In a vacuum regulator, a compression spring holds a valve shut by pushing up on a stem. This part passes the spring's force to the stem and limits how far the valve opens. Heights are from the floor of the sleeve that holds the spring, at the lowest setting with the valve shut.

- Sleeve: 8.5 mm bore, open at the top, 13.5 mm high. A cap closes it later, 15.3 mm up.
- Spring: 8 mm outside, 0.8 mm wire, 2.7 N/mm, 12.7 mm free. It stands on the floor and must end at 12 mm. Its coils close at about 4.4 mm.
- Stem: 4 mm in diameter up to a shoulder at 7 mm, then an M3 end up to 13 mm.
- The valve may move down 4.5 mm and must then stop on the sleeve's floor. Raising the setting lifts the floor by up to 3.5 mm.
- It is fitted and tightened from above, through the open sleeve.
- Room air; 10,000 a year.

Three lengths matter in this small turned part: where it sits on the stem, where it holds the spring, and where it stops. All are cut in brass, which turns cleanly and doesn't rust in room air.

It screws down until it meets the stem's shoulder at 7 mm. The flange's underside is then at 12 mm, so the spring always starts 0.7 mm compressed, with 2.7 × 0.7 = 1.9 N.

The flange is 8.3 mm across. It covers the whole wire and runs in the 8.5 mm bore with 0.1 mm all round. Below it, a 6 mm spigot guides the spring, whose inside is 6.4 mm. The spigot is 7.5 mm long and ends 4.5 mm above the floor, which is the lift asked for. It lands with the spring at 7.5 mm, well before the coils close. At the highest setting 1 mm of lift remains.

The lowest 2.5 mm is bored 4.1 mm to centre on the stem. A 1 mm screwdriver slot in the top stays 0.5 mm clear of the stem's end.

CAD program (CadQuery, mm):

```python
"""Spring cup. Slotted for a screwdriver; its spigot guides the spring and ends the poppet's lift.

z points up. The sleeve's floor, from which the brief measures heights, is at z = 19.5.
"""

import cadquery as cq

POPPET_LIFT = 4.5
SLEEVE_FLOOR = 19.5
STEM_HOLE = 4.1
STEM_M = 3
SPRING_L = 12
CUP_D = 6
CUP_FLANGE = 8.3
CUP_T = 2.5
CUP_SEAT = 26.5
CUP_SLOT = 1
CUP_FOOT, CUP_TOP = SLEEVE_FLOOR + POPPET_LIFT, SLEEVE_FLOOR + SPRING_L + CUP_T

flange = CUP_TOP - CUP_T
cup = (
    cq.Workplane("XY", origin=(0, 0, CUP_FOOT))
    .circle(CUP_D / 2)
    .extrude(flange - CUP_FOOT)
    .faces(">Z").workplane()
    .circle(CUP_FLANGE / 2)
    .extrude(CUP_T)
    .faces(">Z").workplane()
    .hole(STEM_M)
    .faces("<Z").workplane()
    .hole(STEM_HOLE, CUP_SEAT - CUP_FOOT)
    .faces(">Z").workplane()
    .rect(2 * CUP_FLANGE, CUP_SLOT)
    .cutBlind(-CUP_SLOT)
)

result = cup
```
